The lever described here passes a crank link's force to the shoulder clutch of a boxing machine; each arm has one, so 20 are made a year. It sits square on a steel tube of 60 mm outside diameter that turns about the shoulder axis, and at 70 mm from that axis it holds a pin with a 10 mm spigot, on which the link pulls and pushes 40 mm inboard of the plate's face. The clutch slips at 15 N m, and at the worst link angle of about 47 degrees that means up to 300 N at the pin, either way.

The lever's real load is not the 15 N m of torque but the pin's overhang. Measured to the middle of the plate, 300 N × 43 mm makes 13 N m that tries to bend or twist it out of its plane.

I cut it from 6 mm S355 by laser. The outline is a belt drawn round a 39 mm radius at the tube and a 13 mm radius at the pin, so it is widest where the moment has to go in. At the edge of the pin's hole it is still 32 mm wide: 13,000/(32 × 6²/6) = 68 MPa, low enough for a load that reverses.

Tube and pin are both welded in. Their holes, 60.2 and 10.1 mm, are just large enough to slip over. Round the tube 8.9 mm of plate remains, which gives the weld a full seat. The plate is symmetrical, so one shape serves both arms.

The part in CadQuery (millimetres):

```python
"""Rocker plate."""

import math
import cadquery as cq

ROCKER_THROW = 70
LEVER_T = 6
LINK_W = 26
ROCKER_TUBE_D = 60
PIN_SPIGOT_D = 10

# The outline of a band drawn tight round two circles
big_r = ROCKER_TUBE_D / 2 + 9
small_r = LINK_W / 2
way = math.acos((big_r - small_r) / ROCKER_THROW)
c, s = math.cos(way), math.sin(way)

plate = (
    cq.Workplane("XY")
    .moveTo(big_r * c, -big_r * s)
    .lineTo(ROCKER_THROW + small_r * c, -small_r * s)
    .threePointArc((ROCKER_THROW + small_r, 0), (ROCKER_THROW + small_r * c, small_r * s))
    .lineTo(big_r * c, big_r * s)
    .threePointArc((-big_r, 0), (big_r * c, -big_r * s))
    .close()
    .extrude(LEVER_T)
    .faces(">Z")
    .workplane(origin=(0, 0, 0))
    .hole(ROCKER_TUBE_D + 0.2)
    .pushPoints([(ROCKER_THROW, 0)])
    .hole(PIN_SPIGOT_D + 0.1)
)

result = plate
```
